Stacked sheets of this shape form the two toothed packs of a stepping motor's rotor, each 10.5 mm long, with a ring magnet 28 mm across between them. They turn at up to 1,500 rpm in a 30 mm stator bore, with an air gap of 0.05 mm, and pass on 0.7 N m. The stator's teeth have a pitch of 7.2°. The packs press onto a 10.03 mm shaft with two 3 mm keys, one for each pack, standing a quarter turn apart; each key reaches 6.2 mm from the axis. Seen along the shaft, the teeth of one pack must face the gaps of the other. The need is 126,000 a year.

At 126,000 a year a progressive die is the plain choice, and one sheet has to serve both packs. I use 0.5 mm M400-50A, bonded into packs. The bore is honed, and the finished rotor is ground to 29.9 mm, since stamped edges can't hold a 0.05 mm gap.

Fifty teeth match the stator's 7.2° pitch. The keys' quarter turn is 12.5 pitches, so the same sheet on both keys puts the packs half a tooth apart. The single keyway lies under the middle of a gap between teeth, which makes the sheet right either way up.

The gaps are half-round grooves, 1.2 mm across. Tooth tips are then about 0.7 mm wide and thicken toward the root, where flux gathers. The 10 mm bore gives 0.03 mm of press. The keyway reaches 6.4 mm from the axis, clear of the key's top. Four 2 mm holes take jig pins.

The model, in CadQuery:

```python
"""Rotor lamination. Its one keyway lies under a gap between teeth, so it is right either way up; the shaft's keys set the cups half a tooth apart."""

import cadquery as cq

SHEET = 0.5
BORE_D = 30
SLOT_R = 0.2
TEETH = 50
TOOTH_PITCH = 360 / TEETH
GROOVE_D = 1.2  # half-round between the teeth of stator and rotor, so that each tooth widens toward its root
AIR_GAP = 0.05
ROTOR_D = BORE_D - 2 * AIR_GAP
ROTOR_HOLE = 10
JIG_HOLE = 2
JIG_PCD = 20
ROTOR_KEY_W = 3
CUP_KEYWAY_DEPTH = 1.4

keyway = (
    cq.Workplane("XY")
    .box(ROTOR_KEY_W, ROTOR_HOLE / 2 + CUP_KEYWAY_DEPTH, SHEET, centered=(True, False, False))
    .edges("|Z")
    .fillet(SLOT_R)
)

lamination = (
    cq.Workplane("XY")
    .circle(ROTOR_D / 2)
    .circle(ROTOR_HOLE / 2)
    .extrude(SHEET)
    .polarArray(ROTOR_D / 2, TOOTH_PITCH / 2, 360, TEETH)
    .circle(GROOVE_D / 2)
    .cutThruAll()
    .cut(keyway)
    .polarArray(JIG_PCD / 2, 0, 360, 4)
    .circle(JIG_HOLE / 2)
    .cutThruAll()
)

result = lamination
```
